- Closes the end of a hollow hand grip on a robot and carries a stick-on keypad.
- The grip ends in a flat oval, 40 × 51.1 mm outside, with a 2.5 mm wall.
- Inside the grip, a web starts 2 mm below that end.
- The keypad is an oval of 36 × 47.1 mm. Its tail leaves from the middle of its back and needs a way of 10 × 4 mm into the grip.
- Thumb pressure on the keys; wiped with disinfectant.
- 120 a year, white like the grip.

Only 120 are needed, so an injection mould doesn't pay. The cap is printed in PA12 powder, painted, and glued to the end of the grip.

Its outline repeats the grip's oval. It is 6 mm thick, and the upper edge has a 1 mm chamfer, which leaves a flat 1 mm wider all round than the keypad, so the keypad's edge is fully backed.

Below, a smaller oval of 33 × 41.1 mm drops 1.5 mm into the grip. It finds the place only roughly during gluing: the grip is about 35 × 46 mm inside, which leaves about 1 mm of play at each side but 2.5 mm at each end. Pushed fully to one end, the cap would bare the grip's 2.5 mm wall at the other. So its edge is lined up with the grip's outside by finger, and taped there until the glue has set. The oval stays 0.5 mm clear of the web. The ring round it seats on the grip's wall and takes the glue. A slot of 10 × 4 mm runs straight through for the tail.

The part in CadQuery (millimetres):

```python
"""Grip cap."""

import math
import cadquery as cq

GRIP = [(64, 38, 94, 38, 15, 0.5, 2), (64, 20, 94, 20, 15, 0.5, 2), (63.5, -2, 96, 0, 15.5, 0.5, 2), (62, -26, 101, -15, 17, 0.5, 2), (62, -44, 105, -24, 19, 0.5, 2), (63, -55, 107, -29, 20, 0.5, 2)]
GRIP_CAP_T = 6
GRIP_OVAL = (GRIP[-1][4], math.dist(GRIP[-1][:2], GRIP[-1][2:4]) / 2)

cap = (
    cq.Workplane("XY")
    .ellipse(*GRIP_OVAL)
    .extrude(GRIP_CAP_T)
    .edges(">Z")
    .chamfer(1)
)
plug = (
    cq.Workplane("XY")
    .ellipse(GRIP_OVAL[0] - 3.5, GRIP_OVAL[1] - 5)
    .extrude(-1.5)
)
cap = cap.union(plug)
cap = cap.cut(cq.Workplane("XY").box(10, 4, 20))  # for the keypad's tail

result = cap
```
